A woodworker turns the vise's screw with a 28.6 mm hardwood dowel, and this part holds that dowel square across the screw's axis and presses the clamping force onto a thrust washer of 38 mm outside and 22 mm inside diameter. Measured from the face on the washer, the screw's 19.9 mm journal reaches 35 mm into the part and has an 8 mm cross hole at 20 mm, for a spring pin 32 mm long that carries both the 25 N m of torque and the 5 kN of pull. When work is gripped off centre, the thrust can shift to the washer's edge. It is gripped by hand in a damp workshop, and a shop with its own foundry needs 3,000 a year.

Two crossing tubes suit a powder-coated sand casting in grey iron. The mould parts through both axes, and a core forms the handle's bore.

That bore is 30 mm, which gives the dowel 1.4 mm of play. The tube round it has a 5 mm wall and a 49 mm rim at each end. Its axis lies 52 mm from the thrust face, so the dowel clears the journal's end by 2 mm.

The neck is 33 mm across with a 20 mm bore and 6.5 mm walls. Pull and torque together put 2.8 kN on each wall. The pin ends 0.5 mm below the surface, so it bears on 6 mm of each wall, and the pressure under its 8 mm width is 58 MPa. At the face the neck widens to a 38 mm collar that covers the washer. Thrust on its edge, 95 N m, bends the neck at about 50 MPa. The face and the neck's bore are machined, and the pin hole is drilled in a jig.

The model, in CadQuery:

```python
"""Tee."""

import cadquery as cq

STOCK = 2
ROOT_R, EDGE_R, CHAMFER = 3, 1, 1
TUBE_D, TUBE_L, HANDLE_D = 40, 68, 30  # for a 1 1/8 inch dowel
RIM_D, RIM_L, STEP_L, END_DRAFT, SEAM = 49, 9, 1.5, 0.5, 0.4
NECK_D, NECK_L, COLLAR_D, COLLAR_L = 33, 52, 38, 9
NECK_BORE = 20
PIN_D = 8
PIN_AT = 20
HANDLE = cq.Workplane("YZ", origin=(0, 0, NECK_L))


def tee_casting():
    """The outside of the tee as cast, with stock on its thrust face."""
    end, step = TUBE_L / 2, TUBE_L / 2 - RIM_L
    side = [
        (end, 0),
        (end, HANDLE_D / 2),
        (end - END_DRAFT, RIM_D / 2),
        (step, RIM_D / 2),
        (step - STEP_L, TUBE_D / 2),
    ]
    tube = (
        cq.Workplane("XZ", origin=(0, 0, NECK_L))
        .polyline(side + [(-x, y) for x, y in reversed(side)])
        .close()
        .revolve(360, (0, 0), (1, 0))
        .edges("%CIRCLE")
        .filter(lambda e: e.radius() > HANDLE_D / 2 + 1)
        .fillet(1.5 * EDGE_R)
    )
    neck = (
        cq.Workplane("YZ")
        .polyline([
            (0, -STOCK),
            (COLLAR_D / 2, -STOCK),
            (COLLAR_D / 2, COLLAR_L),
            (NECK_D / 2, COLLAR_L + STEP_L),
            (NECK_D / 2, NECK_L),
            (0, NECK_L),
        ])
        .close()
        .revolve(360, (0, 0), (0, 1))
        .edges("%CIRCLE")
        .filter(lambda e: COLLAR_L - 1 < e.Center().z < COLLAR_L + STEP_L + 1)
        .fillet(1.5 * EDGE_R)
    )
    # the root, where the neck meets the tube
    root = cq.selectors.BoxSelector(
        (-TUBE_D / 2, -TUBE_D / 2, NECK_L - TUBE_D / 2 - 1),
        (TUBE_D / 2, TUBE_D / 2, NECK_L),
        boundingbox=True,
    )
    casting = tube.union(neck).edges(root).fillet(ROOT_R)

    # the parting's seam along tube, rims, neck and collar
    rim_at = step + RIM_L / 2
    parting = (
        cq.Sketch()
        .push([(0, NECK_L)])
        .rect(2 * rim_at, TUBE_D + 2 * SEAM)
        .reset()
        .push([(-rim_at, NECK_L), (rim_at, NECK_L)])
        .rect(RIM_L - 2 * STEP_L, RIM_D + 2 * SEAM)
        .reset()
    )
    for d, length in ((NECK_D, NECK_L), (COLLAR_D, COLLAR_L - STEP_L)):
        parting = parting.push([(0, length / 2)]).rect(d + 2 * SEAM, length).reset()
    seam = cq.Workplane("XZ").placeSketch(parting.clean()).extrude(SEAM, both=True)
    return casting.union(seam)


stock = cq.Workplane("XY").circle(COLLAR_D).extrude(-2 * STOCK)
handle_bore = HANDLE.circle(HANDLE_D / 2).extrude(TUBE_L, both=True)
pin_hole = (
    cq.Workplane("XZ", origin=(0, 0, PIN_AT))
    .circle(PIN_D / 2)
    .extrude(NECK_D, both=True)
)

result = (
    tee_casting()
    .cut(stock)
    .cut(handle_bore)
    .faces("<Z")
    .workplane(origin=(0, 0, 0))
    .cskHole(NECK_BORE, NECK_BORE + CHAMFER, 90, NECK_L)  # opens into the handle's bore
    .cut(pin_hole)
)
```
